Design the shaft that takes torque from one gear wheel and passes it, through its own pinion, to a gearbox's output wheel. z is measured from the gearbox's mounting face.

- Output wheel: 75 teeth, module 1, 20°, shift −0.4, 46 mm away, z 25 to 43
- Driven wheel on this shaft: 11 mm bore, z 13.5 to 24.5, with a 3 × 3 × 8 mm key sunk 1.8 mm, centred at z 18.7
- Bearings: 10 × 26 × 8 mm, inner faces at z 13.5 and 43.5
- Another wheel, 41 mm across, turns 32.8 mm away at z 33 to 43
- Torque 11.7 N m at 88 rpm, mesh losses included, both directions; 1333 N at the pinion's teeth
- Running in grease for over 5000 hours
- 5,000 needed a year

The centre distance fixes the pinion: 2 × 46 − 75 = 17 teeth. A shift of +0.4 balances the wheel's −0.4 and thickens the pinion's roots. At 1333 N the flanks see about 990 MPa, so the shaft is 16MnCr5, carburised about 0.2 mm deep.

Pinion and shaft are one piece, turned, hobbed and ground between centres. The pinion's root is 15.3 mm across. The wheel's seat (11.02 mm) and the step behind the teeth (14 mm) are both smaller, so the hob runs out freely at each end. At 19.8 mm over the tips, it clears the passing wheel by 2.4 mm.

The pinion's front face is the driven wheel's stop. The shaft's own front shoulder lies at z 13.7, 0.2 mm short of the bearing, so the bearing clamps against the wheel and not the shaft. The seat's 0.02 mm of grip shares the torque with the key. Shallow reliefs beside the ground seats give the grinding wheel room.

CAD program (CadQuery, mm):

```python
"""Second pinion shaft."""

from math import acos, cos, degrees, pi, radians, sin, tan
import cadquery as cq

PRESSURE_ANGLE = 20

# The second pinion; thinning is its share of the backlash
MODULE, TEETH, SHIFT, THINNING = 1, 17, 0.4, 0.05
PITCH_D = MODULE * TEETH
TIP_D = PITCH_D + 2 * MODULE * (1 + SHIFT)
ROOT_D = PITCH_D - 2 * MODULE * (1.25 - SHIFT)

B6000_BORE, B6000_WIDTH = 10, 8
FRONT_SHOULDER_Z, REAR_SHOULDER_Z = 13.5, 43.5  # the inner faces of the bearings
JOURNAL = B6000_BORE + 0.002  # j5
WHEEL_FACE, WHEEL_BORE, WHEEL_PROUD, WHEEL_GRIP = 10, 11, 0.5, 0.02
KEY_W, KEY_H, KEY_LENGTH, KEY_SHAFT_DEPTH = 3, 3, 8, 1.8  # DIN 6885 A
KEY_Z = 18.7
SECOND_PINION_Z = FRONT_SHOULDER_Z + WHEEL_FACE + 2 * WHEEL_PROUD
RELIEF, RELIEF_DEPTH, END_GAP = 1.3, 0.15, 0.2
CENTRE_D = 2  # 60 degree centres, for grinding
CENTRE_DEPTH = CENTRE_D / 2 / tan(radians(30))

START_Z = FRONT_SHOULDER_Z - B6000_WIDTH + END_GAP
SECOND_SHAFT = [  # diameter, end, front chamfer, back chamfer
    (JOURNAL, FRONT_SHOULDER_Z + END_GAP - RELIEF, 0.4, 0),
    (B6000_BORE - 2 * RELIEF_DEPTH, FRONT_SHOULDER_Z + END_GAP, 0, 0),
    (WHEEL_BORE + WHEEL_GRIP, SECOND_PINION_Z - RELIEF, 0.3, 0),
    (WHEEL_BORE - 2 * RELIEF_DEPTH, SECOND_PINION_Z, 0, 0),
    (TIP_D, REAR_SHOULDER_Z - 0.5, 0.3, 0.3),
    (14, REAR_SHOULDER_Z, 0, 0),
    (B6000_BORE - 2 * RELIEF_DEPTH, REAR_SHOULDER_Z + RELIEF, 0, 0),
    (JOURNAL, REAR_SHOULDER_Z + B6000_WIDTH - END_GAP, 0, 0.4),
]


def polar(r, angle):
    return r * cos(radians(angle)), r * sin(radians(angle))


def shaft_outline(z, steps):
    """The (radius, z) points along a stepped shaft."""
    points = []
    for d, end, front, back in steps:
        r = d / 2
        points += [(r - front, z), (r, z + front), (r, end - back), (r - back, end)]
        z = end
    return list(dict.fromkeys((round(r, 6), round(z, 6)) for r, z in points))


def centred(points):
    """A solid shaft's outline, closed by the centre hole in each end."""
    start, end = points[0][1], points[-1][1]
    return [(0, start + CENTRE_DEPTH), (CENTRE_D / 2, start), *points, (CENTRE_D / 2, end), (0, end - CENTRE_DEPTH)]


def toothed(start, end):
    """The pinion's teeth from z = start to z = end, with a tooth on +X."""
    pressure = radians(PRESSURE_ANGLE)
    base, root, tip = PITCH_D / 2 * cos(pressure), ROOT_D / 2, TIP_D / 2 + 0.01
    at_pitch = (pi / 2 + 2 * SHIFT * tan(pressure)) / TEETH - THINNING / PITCH_D

    def half_tooth(r):
        return degrees(at_pitch + tan(pressure) - pressure - tan(acos(base / r)) + acos(base / r))

    foot = max(base + 0.02, root + 0.3 * MODULE)
    radii = [foot + (tip - foot) * (k / 4) ** 1.5 for k in range(5)]
    pitch = 360 / TEETH
    outline = cq.Workplane("XY", origin=(0, 0, start)).moveTo(*polar(foot, -half_tooth(foot)))
    for k in range(TEETH):
        rise, fall = ([polar(r, k * pitch + side * half_tooth(r)) for r in radii] for side in (-1, 1))
        next_foot = polar(foot, (k + 1) * pitch - half_tooth(foot))
        outline = (
            outline.spline(rise[1:], includeCurrent=True)
            .lineTo(*fall[-1])
            .spline(fall[-2::-1], includeCurrent=True)
            .threePointArc(polar(root, (k + 0.5) * pitch), next_foot)
        )
    return outline.close().extrude(end - start)


def tooth_gaps(start, end):
    """What the hob takes from a pinion shaft."""
    return (
        cq.Workplane("XY", origin=(0, 0, start))
        .circle(TIP_D)
        .extrude(end - start)
        .cut(toothed(start - 1, end + 1))
    )


keyseat = (
    cq.Workplane("YZ", origin=(WHEEL_BORE / 2 - KEY_SHAFT_DEPTH, 0, KEY_Z))
    .slot2D(KEY_LENGTH, KEY_W, 90)
    .extrude(KEY_H)
)

shaft = (
    cq.Workplane("XZ")
    .polyline(centred(shaft_outline(START_Z, SECOND_SHAFT)))
    .close()
    .revolve(360, (0, 0, 0), (0, 1, 0))
    .cut(tooth_gaps(SECOND_PINION_Z, REAR_SHOULDER_Z))
    .cut(keyseat)
)

result = shaft
```
